This shield closes the top of a gas cooker's painted housing under a hot cast wok support. Its underside, the datum, lies on insulating tape along the housing's rim, 318 mm square, which it mustn't overhang. Eight M3 screws go down into the rim, 90 mm either side of each side's middle and 147.5 mm from the centre. The support presses on it with 200 N through four pads of 12 × 3.5 mm, 155 mm to the sides and 108 mm to front and rear, above the tape. Three tongues of the support, 12 × 4 mm, pass down 149 mm from the centre at front, left and right, and a peg at the rear, 135 mm out, 14 × 4 mm at its tip and 15.4 × 5.4 mm where it passes the shield. The support's round throat hangs into the middle, to 4.2 mm below the datum, where its outer radius is 120.3 mm. The burner's bowl ends 9 mm below the datum, its rim between 117.5 and 121.5 mm radius; flue gas must not get past it into the housing. The support reaches 350 °C, and food and rain land here. 4,000 a year.

Paint or zinc wouldn't last beside iron at 350 °C, so the shield is bare stainless 304. It only passes the load straight down: each pad puts 50 N on 42 mm², or 1.2 MPa, and the tape and rim lie beneath. Sheet of 0.8 mm is enough.

The plate is 315 mm square, just inside the rim. Round the middle a collar turns down and ends in a ledge, open to 118 mm radius, that lies on the bowl's rim and closes the way into the housing. One simple press tool forms it from a laser-cut blank, with bends of 2.5 mm radius so the sheet doesn't tear.

Three edge notches, 28 mm wide, clear the tongues. The rear peg gets a slot of 22 × 10 mm, the only place where it can pass, so the support sits down one way round only. The screw holes are 4 mm, to take up scatter in the welded housing. Holes are pierced after forming, so the press can't pull them out of place.

CAD program (CadQuery, mm):

```python
"""Upper shield."""

import cadquery as cq

WIDTH = 330
LUG_SIDES = (0, 90, 270)  # front, right and left
DECK_SCREW_X, DECK_SCREW_AT = 90, 147.5
DECK_HOLE = 4  # takes up the scatter of the welded housing
SHIELD_T, SHIELD_HALF, SHIELD_R = 0.8, 157.5, 38.5
WELL_R, WELL_DEEP, WELL_BEND, LEDGE_R = 123, 9, 2.5, 118
NOTCH_L, NOTCH_AT = 28, 144.5
PEG_SLOT = (22, 10)  # for the support's rear peg
PEG_AT = 135
DECK_SCREWS = [
    point
    for x in (-DECK_SCREW_X, DECK_SCREW_X)
    for y in (-DECK_SCREW_AT, DECK_SCREW_AT)
    for point in ((x, y), (y, x))
]


def pressed_sheet():
    """The round well with its ledge and the flat rim, not yet trimmed to the outline."""
    outer_bend = WELL_BEND + SHIELD_T
    ledge_end = WELL_R - WELL_BEND
    rim_start = WELL_R + outer_bend
    floor = SHIELD_T - WELL_DEEP
    return (
        cq.Workplane("XZ")
        .moveTo(LEDGE_R, floor)
        .lineTo(ledge_end, floor)
        .tangentArcPoint((WELL_R, floor + WELL_BEND), relative=False)
        .lineTo(WELL_R, -WELL_BEND)
        .tangentArcPoint((rim_start, SHIELD_T), relative=False)
        .lineTo(WIDTH, SHIELD_T)
        .lineTo(WIDTH, 0)
        .lineTo(rim_start, 0)
        .tangentArcPoint((WELL_R + SHIELD_T, -WELL_BEND), relative=False)
        .lineTo(WELL_R + SHIELD_T, floor + WELL_BEND)
        .tangentArcPoint((ledge_end, -WELL_DEEP), relative=False)
        .lineTo(LEDGE_R, -WELL_DEEP)
        .close()
        .revolve(360, (0, 0, 0), (0, 1, 0))
    )


outline = (
    cq.Workplane("XY", origin=(0, 0, -WELL_DEEP))
    .rect(2 * SHIELD_HALF, 2 * SHIELD_HALF)
    .extrude(WELL_DEEP + SHIELD_T)
    .edges("|Z")
    .fillet(SHIELD_R)
)
notch = (
    cq.Workplane("XY")
    .rect(NOTCH_L, 2 * (SHIELD_HALF - NOTCH_AT))
    .extrude(SHIELD_T)
    .edges("|Z")
    .fillet(SHIELD_T)
    .translate((0, -SHIELD_HALF, 0))
)
peg_slot = cq.Workplane("XY").center(0, PEG_AT).slot2D(*PEG_SLOT).extrude(SHIELD_T)
deck_holes = cq.Workplane("XY").pushPoints(DECK_SCREWS).circle(DECK_HOLE / 2).extrude(SHIELD_T)

shield = pressed_sheet().intersect(outline).cut(peg_slot).cut(deck_holes)
for side in LUG_SIDES:
    shield = shield.cut(notch.rotate((0, 0, 0), (0, 0, 1), side))

result = shield
```
